- Job: holds the bearings of a steering or swing pin in a robot's front axle.
- The axle is a mild steel box beam, 80 x 80 mm with 5 mm walls. The pin crosses it at right angles; the openings are cut to suit.
- Pin: 40 mm. It turns in two flanged bronze bushes, 46 mm outside and 30 mm long, pressed in from both ends. Their flanges are 3 mm thick.
- At the swing pin everything, flanges included, must fit between cheeks 100 mm apart.
- Load: up to 10.4 kN across each bush.
- Grease comes through an M6 nipple at mid-length.
- Mud, water and frost.
- Made 60 times a year.

Two bushes on one pin must stand in line, and welding pulls the beam about. So the boss is turned from S235 hollow bar, welded through both walls, and only then bored to 46 mm in one pass.

It is 93 mm long. With both flanges that makes 99 mm, which leaves 1 mm between the cheeks. It also stands 6.5 mm proud of the beam on each side, enough for a fillet weld all round. The longer the boss, the further apart the bushes are, and the less a tilting moment loads them. Here their middles are 63 mm apart.

The outside is 60 mm, so 7 mm of wall backs each bush. Between the bushes 33 mm stay free as a grease room, and the nipple's hole opens into it at mid-length. Chamfers of 0.8 mm lead the bushes in.

The part in CadQuery (millimetres):

```python
"""Axle boss."""

import cadquery as cq

BOSS_D = 60
BOSS_L = 93
BUSH_D = 46

boss = (
    cq.Workplane("XY")
    .circle(BOSS_D / 2)
    .circle(BUSH_D / 2)
    .extrude(BOSS_L / 2, both=True)
)
boss = boss.faces("<Z or >Z").edges(cq.selectors.RadiusNthSelector(1)).chamfer(0.5)
boss = boss.faces("<Z or >Z").edges(cq.selectors.RadiusNthSelector(0)).chamfer(0.8)

nipple_seat = cq.Workplane("XZ").circle(6 / 2).extrude(BOSS_D / 2)

result = boss.cut(nipple_seat)
```
